- Job: hangs a powered trolley wheel under a frame and holds its fixed axle at both ends.
- Datum: the middle of the mounting face. Above it lies a flat steel plate with M8 holes at the centre and at 34 mm to each side, 14 mm fore and aft.
- Axle: level, 101 mm below the face. Its ends are 14 mm across, with upright flats 10 mm apart. The washers on its shoulders need bearing faces 107.5 mm apart.
- Outside, a washer with a 12 mm wide tab hooks in, 13.5 to 15.8 mm above the axle's centre. The nuts need the outer faces 113 to 125 mm apart.
- The wheel turns inside: 152 mm across, 57 wide at the rim, 92 over its bosses. It must come out downward, axle and all.
- Loads: 1,960 N up, 474 N fore or aft at the floor, 36 N m of axle torque.
- Outdoors, wet. 1,000 a year.

A thousand a year does not earn a press die, so this is one strap of S355MC, laser-cut and bent on the brake, then zinc plated. That cold-forming grade bends at a radius of one thickness, where plain S355 may crack. The stock plate is 4.76 mm thick, and the strap is cut 55 wide.

The frame backs the flat top out to 39 mm. Each leg's 980 N then acts 17 mm further out: 16.7 N m on 208 mm³ is 80 MPa. The pull at the floor adds 41 N m of twist, about 105 MPa of shear. Together that is 200 MPa, against a yield of 355.

The top droops 15 degrees before each leg. All four bends share an inside radius of 4.8 mm, so one punch makes them, and the 10.2 mm flat between two bends carries the die's shoulder. The 8.4 mm corner holes end under 1 mm from a bend, so they are drilled afterwards.

On the bare strap the screws in those four holes wouldn't seat: the flat reaches 5.1 mm past each hole's centre, an M8 washer needs 8, and its edge would ride up 0.6 mm on the bend. So each corner hole has a 17 mm spot face from below, cut before plating and 0.2 mm into the flat, so that it cleans up all round. That leaves 3.8 mm of steel at the cut's outer edge, and even 3.8 mm across the whole strap would see 314 MPa, still under the yield.

Each slot is 10.2 mm wide and open at the foot, so the wheel drops out. Its round top seats the axle, which the payload pushes upward. The window above is 12.4 mm wide for the tab. The legs step in to 41 mm and taper to 34 at the foot, which leaves 11.9 mm on each side of the slot.

The model, in FreeCAD:

```python
"""Bracket. Origin: the middle of the mounting face."""

import math
import FreeCAD as App
import Part
from FreeCAD import Vector

SPAN, STRAP_W = 117, 55
STRAP_T = 4.76  # the stock plate nearest to 5 mm
HEIGHT = 101  # axle to mounting face
BEND_R, DROOP, DROOP_FLAT = 4.8, 15, 10.2  # one punch makes all four bends, and the flat between two carries the shoulder of a 22 mm die
MOUNT_HOLE, MOUNT_X, MOUNT_Y = 8.4, 34, 14  # clearance for M8, ISO 273 fine
MOUNT_SPOT_D, MOUNT_SPOT_DEPTH = 17, 0.2  # seats an M8 washer, whose edge would otherwise ride up on the bend
STEP_HIGH, STEP_LOW, FOOT_DROP = 21, 18, 10.5
STEP_W, FOOT_W, STEP_R = 41, 34, 1.5
SLOT_W = 10.2
WINDOW_W, WINDOW_LOW, WINDOW_HIGH = 12.4, 11.2, 16.2
LEG_OUT = SPAN / 2
THREAD_D = 14


def polar(r, degrees):
    return r * math.cos(math.radians(degrees)), r * math.sin(math.radians(degrees))


DROOP_START = LEG_OUT - (BEND_R + STRAP_T) * (1 - polar(1, DROOP)[1]) - polar(DROOP_FLAT, DROOP)[0] - polar(BEND_R + STRAP_T, DROOP)[1]
SLOT_TOP_EDGE = math.sqrt((THREAD_D / 2 + 0.05) ** 2 - (SLOT_W / 2) ** 2)
MOUNT_HOLES = [(0, 0), *((sx * MOUNT_X, sy * MOUNT_Y) for sx in (-1, 1) for sy in (-1, 1))]


def leg_outline(length):
    """A leg, from its foot to this length above the axle, which lies at the origin."""
    across = Vector(2 * SPAN, 0, 0)
    edge = [(FOOT_W / 2, -FOOT_DROP), (STEP_W / 2, STEP_LOW), (STRAP_W / 2, STEP_HIGH), (STRAP_W / 2, length)]
    points = [Vector(-SPAN, y, z) for y, z in edge + [(-y, z) for y, z in reversed(edge)]]
    leg = Part.Face(Part.makePolygon(points + points[:1])).extrude(across)
    corners = [e for e in leg.Edges if e.BoundBox.XLength > SPAN and e.CenterOfMass.z < STEP_HIGH + 1]
    leg = leg.makeFillet(STEP_R, corners)

    left = Vector(-SPAN, -SLOT_W / 2, SLOT_TOP_EDGE)
    right = Vector(-SPAN, SLOT_W / 2, SLOT_TOP_EDGE)
    down = Vector(0, 0, -HEIGHT)
    crown = Part.Arc(left, Vector(-SPAN, 0, THREAD_D / 2 + 0.05), right).toShape()
    sides = Part.makePolygon([right, right + down, left + down, left])
    slot = Part.Face(Part.Wire([crown] + sides.Edges)).extrude(across)

    window = Part.makeBox(2 * SPAN, WINDOW_W, WINDOW_HIGH - WINDOW_LOW, Vector(-SPAN, -WINDOW_W / 2, WINDOW_LOW))
    window = window.makeFillet(0.5, [e for e in window.Edges if e.BoundBox.XLength > SPAN])
    return leg.cut(slot).cut(window)


def on_bend(centre, r, degrees):
    x, z = polar(r, degrees)
    return centre + Vector(x, 0, z)


# Half of the bent strap, seen from the side
run, fall = polar(DROOP_FLAT, DROOP)
droop_centre = Vector(DROOP_START, 0, -BEND_R - STRAP_T)
bend_centre = droop_centre + Vector(run, 0, -fall)
edges = []
ends = []
for depth in (0, STRAP_T):
    r = BEND_R + STRAP_T - depth
    start = Vector(0, 0, -depth)
    droop_from = on_bend(droop_centre, r, 90)
    droop_to = on_bend(droop_centre, r, 90 - DROOP)
    bend_from = on_bend(bend_centre, r, 90 - DROOP)
    bend_to = on_bend(bend_centre, r, 0)
    end = Vector(LEG_OUT - depth, 0, -HEIGHT - FOOT_DROP)
    edges += [
        Part.LineSegment(start, droop_from).toShape(),
        Part.Arc(droop_from, on_bend(droop_centre, r, 90 - DROOP / 2), droop_to).toShape(),
        Part.LineSegment(droop_to, bend_from).toShape(),
        Part.Arc(bend_from, on_bend(bend_centre, r, (90 - DROOP) / 2), bend_to).toShape(),
        Part.LineSegment(bend_to, end).toShape(),
    ]
    ends.append(end)
edges.append(Part.LineSegment(*ends).toShape())
edges.append(Part.LineSegment(Vector(0, 0, 0), Vector(0, 0, -STRAP_T)).toShape())
profile = Part.Face(Part.Wire(Part.sortEdges(edges)[0]))
profile.translate(Vector(0, -STRAP_W / 2, 0))
half = profile.extrude(Vector(0, STRAP_W, 0))
bracket = half.fuse(half.mirror(Vector(0, 0, 0), Vector(1, 0, 0))).removeSplitter()

bracket = bracket.common(leg_outline(HEIGHT).translated(Vector(0, 0, -HEIGHT)))

for x, y in MOUNT_HOLES:
    bracket = bracket.cut(Part.makeCylinder(MOUNT_HOLE / 2, 2 * STRAP_T, Vector(x, y, -1.5 * STRAP_T)))
for x, y in MOUNT_HOLES[1:]:  # the corner holes, from below
    bracket = bracket.cut(Part.makeCylinder(MOUNT_SPOT_D / 2, STRAP_T, Vector(x, y, MOUNT_SPOT_DEPTH - 2 * STRAP_T)))

result = bracket.removeSplitter()
Part.show(result)
```
